- A cable bundle leaves a hollow robot joint along the joint's axis. This piece holds it there, so that it twists and does not swing.
- Datum: the joint's axis, and the top of a hexagon post beside it, z = 0, away from the joint.
- Post: M3 thread, 41.5 mm from the axis, 5 mm across flats.
- Bundle: 6 to 7.6 mm thick, twisted by up to 285° either way. A cable tie holds it over a silicone sleeve 1 mm thick and 7 mm long, which slips over the holder.
- The turning end of the cable tube, with its bush, lies at least 2.6 mm below z = 0.
- Pull from the bundle: about 5 N, assumed.
- Needed: 6,000 a year.

An angle of sheet steel does this with one screw. At 6,000 a year a stamping die pays: DC01, 1.5 mm thick and 8 mm wide, blanked, pierced, bent once and zinc plated.

The long leg lies flat on the post and reaches in above the turning tube, with nothing below its underside. Its 3.4 mm hole is 41.5 mm from the axis, with 2.3 mm of metal beyond it.

The upright leg stands 4.5 mm from the axis. With 1 mm of sleeve and a bundle radius of 3 to 3.8 mm, the bundle's middle lies within 0.5 mm of the axis. The leg is 13 mm high, so the 7 mm sleeve fits above the bend, whose inside radius is 1.5 mm.

A pull of 5 N along the axis, 39 mm from the edge of the post, gives 5 × 39 / (8 × 1.5² / 6) = 65 MPa, and the tip moves 0.2 mm. Thinner sheet would save little.

The model, in build123d:

```python
"""Large rear bracket. An angle whose upright leg lies beside a joint's axis, so that the harness tied to it only twists; its screw is reach from the axis."""

from types import SimpleNamespace as Sizes
from build123d import *

CHIP_H = 0.9
AIR_GAP = 0.4
TRACK_SCREW_IN = 2.3
TRACK_SET = 0.5
SHEET_T = 1.5
CLIP_OFF = 4.5
CLIP_H = 13
CLIP_W = 8


def kit(**sizes):
    """What the drives with one size of shaft share, with the heights of the motor's encoder hub over its tracks worked out."""
    k = Sizes(**sizes)
    shield = k.post - CHIP_H - AIR_GAP
    k.hub_back, k.hub_end = shield - k.brake_l - TRACK_SET - 0.2, shield - 12
    k.tail = k.hub_back - 2 * TRACK_SCREW_IN
    k.steady_z = k.tail - TRACK_SET - 0.2 - k.steady.bearing_w
    return k


LARGE = kit(name="Large", journal=15, bore=12, bearing="6806", bearing_r=21, bearing_w=7, shoulder=16.5, lip=19, seal_r=20, seal_w=4, nose=13, nose_seal_r=17, nose_seal_w=4,
            tube=(9.5, 11), tube_seat=10.75, brake_l=17, brake_screw=25, pole_pairs=64, tracks=(22.5, 26.1), track_bore=18, track_r=27.5,
            steady=Sizes(bearing="6705", journal=12.5, bearing_r=16, bearing_w=4), post=25, post_r=41.5, board_r=46, board_hole=18.5, lean=15)


def holes(kind, d, points, top, depth, through=True):
    """A group of holes down from z = top: "drill", "flat" (a counterbore), "ream" or "tap"."""
    return Sizes(kind=kind, d=d, points=points, top=top, depth=depth, through=through)


PITCH = {3: 0.5, 4: 0.7, 5: 0.8, 6: 1, 8: 1.25, 10: 0.75, 16: 1, 25: 1.5}


def drilled(groups, at=Location()):
    """Cuts groups of holes; a blind thread is drilled 3 pitches deeper."""
    for h in groups:
        steps = [(h.d, h.depth + 0.01 * h.through)]
        if h.kind == "tap" and not h.through:
            steps.append((h.d - PITCH[h.d], h.depth + 3 * PITCH[h.d]))
        for d, depth in steps:
            with Locations(*(at * Pos(x, y, h.top + 0.5 - depth / 2) for x, y in h.points)):
                Cylinder(d / 2, depth + 1, rotation=(0, 0, 7), mode=Mode.SUBTRACT)


CLEAR = {3: 3.4, 4: 4.5, 5: 5.5, 6: 6.6, 8: 9}
reach = LARGE.post_r

with BuildPart() as part:
    with BuildSketch(Plane.XZ) as side:
        Polygon((CLIP_OFF, 0), (reach + 4, 0), (reach + 4, SHEET_T), (CLIP_OFF + SHEET_T, SHEET_T), (CLIP_OFF + SHEET_T, CLIP_H), (CLIP_OFF, CLIP_H), align=None)
        fillet(side.vertices().sort_by_distance((CLIP_OFF + SHEET_T, SHEET_T))[0], SHEET_T)
        fillet(side.vertices().sort_by_distance((CLIP_OFF, 0))[0], 2 * SHEET_T)
    extrude(amount=CLIP_W / 2, both=True)
    drilled([holes("drill", CLEAR[3], [(reach, 0)], SHEET_T, SHEET_T)])

result = part.part
```
